A swivel above a patient is held by a small caliper that pinches a disc. Something on the fixed side has to stop the caliper from turning with the disc, yet let it find its own height. Distances run from the swivel's axis; heights from the lower end of its housing.

- The housing is a steel tube of 49.9 mm outside diameter.
- The disc, 156 mm across, has its top 7.5 mm below the housing's end. The boom's underside is 28 mm above that end.
- The caliper is a block 20 mm thick that reaches from 56 to 107.5 mm. Ears at its top stand out 5 mm at each end, with their undersides 11.5 mm up when it grips; when opened, it drops 2 mm and hangs on them.
- It must slide up and down freely, with about 0.5 mm of play a side.
- Holding torque is 70 N m, with the friction at 70 mm radius.

150 a year.

The torque is a sideways push of 70 / 0.07 = 1 kN, so a flat plate with a window can take it: the caliper slides vertically in the window and leans on its sides. One 8 mm S355 plate, cut by laser and tumbled, does this without machining.

The window is 52.5 × 21 mm, which gives the 0.5 mm of play all round. Its corners are relieved so that the square block can't ride on a radius. Bars 13.5 mm wide, or 11.5 mm at the reliefs, remain on both sides, and 11.5 mm of plate beyond the outer end, or 9.5 mm at the reliefs, carries that ear.

Round the housing the plate becomes a collar, 70 mm outside with a 50.2 mm bore, which slips on and is welded with its underside 1.5 mm above the housing's end. Its top is then at 9.5 mm, which gives the ears their 2 mm of drop. The arm is 48 mm wide, and R8 fillets lead it into the collar. It is powder-coated with the boom.

The model, in OpenSCAD:

```openscad
// Lock arm. A collar on the swivel's housing. The caliper slides up and down in
// its window, which takes the braking torque; x runs out from the swivel's axis,
// and z = 0 is the plate's underside, 1.5 mm above the housing's lower end.

$fn = 96;

HOUSING_D = 50;
DISC_D = 156;
LOCK_R = 70;
ARM_T = 8;
ARM_W = 48;
ARM_RING = 70;
ARM_END = 12;
ARM_PLAY = 0.5;
CALIPER_T = 20;
CALIPER_LEG = 26;
CALIPER_GAP = 3.5;
PUCK_D = 14;
JAW_END = DISC_D / 2 + CALIPER_GAP + CALIPER_LEG;
CALIPER_IN = LOCK_R - PUCK_D;

window = [JAW_END - CALIPER_IN + 2 * ARM_PLAY, CALIPER_T + 2 * ARM_PLAY];

module outline() {
    // fillets where the bar meets the ring
    offset(r = -ARM_T) offset(delta = ARM_T) {
        circle(d = ARM_RING);
        // bar with rounded corners
        offset(r = ARM_T) offset(delta = -ARM_T)
            translate([0, -ARM_W / 2])
                square([JAW_END + ARM_END, ARM_W]);
    }
}

module caliper_window() {
    square(window, center = true);
    // corner reliefs
    for (x = [-1, 1], y = [-1, 1])
        translate([x * (window[0] - ARM_T / 2) / 2, y * (window[1] - ARM_T / 2) / 2])
            circle(d = ARM_T);
}

module arm() {
    linear_extrude(height = ARM_T)
        difference() {
            outline();
            circle(r = HOUSING_D / 2 + 0.1);
            translate([(CALIPER_IN + JAW_END) / 2, 0])
                caliper_window();
        }
}

arm();
```
